- Datum: swivel axis on a housing's underside, z into the housing. The machine's plate lies at z 0 and must not be touched.
- Job: close six air channels, 4 mm wide and open at z 5.5, and the space under the lower bearing.
- Channel middle lines, corners rounded at 12 mm: (83, −46), (83, 10), (47, 46), (−71.5, 46); (−83, −46), (−83, 57.5), (71.5, 57.5), (83, 46); (±43, −51) to (±45, −8); (±54.5, −51), (±57, −5), (±53.5, 8).
- Each channel holds up to 8 bar and must not leak into the next; the first two are driven in turn, but their exhaust is throttled, so at each reversal both are under pressure.
- Bearing: 65 mm seat, outer ring's face at z 11. It must not be clamped.
- A 57 mm round nut turns in the middle, its smooth rim from z 5.5 to 10.5; seal on it.
- Oil mist; 300 a year.

Six pressurised channels lie side by side, so each gets its own O-ring, in a groove that follows the channel 4 mm from its middle line. With all six at 8 bar, as can happen at a reversal, the sealed strips, taken to the grooves' outer edges, push on the cover with about 6 kN. Twenty countersunk M4 screws share that at some 300 N each, and they stand close enough to hold a 5 mm plate down between the channels.

The plate is 182 x 132.5 mm and lies 0.5 mm sunk, so the machine's plate never bears on it. I mill it from 6061. The sealing face, spigot, bore and grooves are cut in one set-up, then it is turned over for the countersinks and anodised.

The spigot enters the bearing's 65 mm seat and stops 0.1 mm short of the outer ring, so tightening the screws can't load the balls. The bore clears the nut by 0.15 mm all round, and a groove in it holds an O-ring against the nut's rim.

The part in CadQuery (millimetres):

```python
"""Bearing cover. The outer face lies on z = 0, which is z 0.5 from the brief's datum."""

import math
import cadquery as cq

M4_CLEAR = 4.5
M4_CSINK = 8.96  # ISO 10642 head
LEAD = 0.5  # lead-in chamfer of the spigot and the bore
LOWER_BEARING = (50, 65, 7, 3.75)
LOWER_Z = 11
RING_PLAY = 0.1  # each outer ring slides into its seat and bears on the housing's shoulder; the bearing cover stops so far short of the lower one
SHAFT_NUT_D = 57
CAP_L, CAP_FRONT, CAP_REAR, CAP_R, CAP_Z, CAP_T = 182, -61, 71.5, 12, 0.5, 5
CAP_SPIGOT_D, CAP_BORE = LOWER_BEARING[1] - 0.06, SHAFT_NUT_D + 0.3
CAP_SEAL_Z = 7
CAP_SCREW_ROWS = {66: (0, 36, 70), 37.5: (0, 36, 70), 5: (70,), -26: (31, 70), -55: (31, 70)}  # y: x to either side
SEAL_GROOVE_W = 2.5
SEAL_GROOVE_DEPTH = 1.7
SMALL_POCKET = 1.15
SMALL_GROOVE_W = 2
WAY_BEND = 12
WAY_SEAL, WAY_PITCH = 4, 11.5  # from a channel's middle to its O-ring, and to the next channel
PASSAGE_Y = 46
LEG_X, LEG_CUT = 83, 36  # the channels' legs, and the corner that the inner one cuts off
LOW_PORT_X = 45
HIGH_PORT_X = 53.5
RISER_Y = 8
LOW_WAY_X, WAY_START, HIGH_WAY_BOW = 43, -51, (57, -5)  # the four short channels
CAP_SCREWS = [(x, y) for y, row in CAP_SCREW_ROWS.items() for x in sorted({*row, *(-x for x in row)})]
ELBOW_WAY = [(LEG_X, -PASSAGE_Y), (LEG_X, PASSAGE_Y - LEG_CUT), (LEG_X - LEG_CUT, PASSAGE_Y), (WAY_PITCH - LEG_X, PASSAGE_Y)]
BANJO_WAY = [(-LEG_X, -PASSAGE_Y), (-LEG_X, PASSAGE_Y + WAY_PITCH), (LEG_X - WAY_PITCH, PASSAGE_Y + WAY_PITCH), (LEG_X, PASSAGE_Y)]
LOW_WAY = [(LOW_WAY_X, WAY_START), (LOW_PORT_X, -RISER_Y)]
HIGH_WAY = [(LOW_WAY_X + WAY_PITCH, WAY_START), HIGH_WAY_BOW, (HIGH_PORT_X, RISER_Y)]
WAYS = [ELBOW_WAY, BANJO_WAY, *[[(s * x, y) for x, y in way] for way in (LOW_WAY, HIGH_WAY) for s in (1, -1)]]


def round_way(corners, distance):
    """The closed line at that distance round a channel's middle."""
    tour = [cq.Vector(*p) for p in corners + corners[-2:0:-1]]  # out along one side, back along the other
    up = cq.Vector(0, 0, 1)
    arcs = []
    for i, corner in enumerate(tour):
        along = (corner - tour[i - 1]).normalized()
        onward = (tour[(i + 1) % len(tour)] - corner).normalized()
        is_end = i in (0, len(corners) - 1)
        setback = 0 if is_end else WAY_BEND * math.tan(along.getAngle(onward) / 2)
        arcs.append((
            corner - along * setback + along.cross(up) * distance,
            corner + onward * setback + onward.cross(up) * distance,
        ))
    line = cq.Workplane("XY", origin=(0, 0, CAP_T)).moveTo(arcs[-1][1].x, arcs[-1][1].y)
    for start, end in arcs:
        line = line.lineTo(start.x, start.y).tangentArcPoint((end.x, end.y), relative=False)
    return line.close()


spigot, top = CAP_SPIGOT_D / 2, LOWER_Z - RING_PLAY - CAP_Z

# plate, spigot and bore
cover = (
    cq.Workplane("XY")
    .center(0, (CAP_FRONT + CAP_REAR) / 2)
    .rect(CAP_L, CAP_REAR - CAP_FRONT)
    .extrude(CAP_T)
    .edges("|Z")
    .fillet(CAP_R)
    .union(cq.Workplane("XY").circle(spigot).extrude(top))
    .cut(cq.Workplane("XY").circle(CAP_BORE / 2).extrude(top))
    .faces(">Z")
    .edges()
    .chamfer(LEAD)
)

# seal groove in the bore
cover = cover.cut(
    cq.Workplane("XY", origin=(0, 0, CAP_SEAL_Z - SEAL_GROOVE_W / 2))
    .circle(SHAFT_NUT_D / 2 + SEAL_GROOVE_DEPTH)
    .extrude(SEAL_GROOVE_W)
)

# O-ring grooves round the channels
for way in WAYS:
    outer = round_way(way, WAY_SEAL + SMALL_GROOVE_W / 2).extrude(-SMALL_POCKET)
    inner = round_way(way, WAY_SEAL - SMALL_GROOVE_W / 2).extrude(-SMALL_POCKET)
    cover = cover.cut(outer.cut(inner))

# screw holes, sunk from below
below = cq.Plane(origin=(0, 0, 0), xDir=(-1, 0, 0), normal=(0, 0, -1))
cover = (
    cover.copyWorkplane(cq.Workplane(below))
    .pushPoints([(-x, y) for x, y in CAP_SCREWS])
    .cskHole(M4_CLEAR, M4_CSINK, 90, depth=CAP_T)
)

result = cover
```
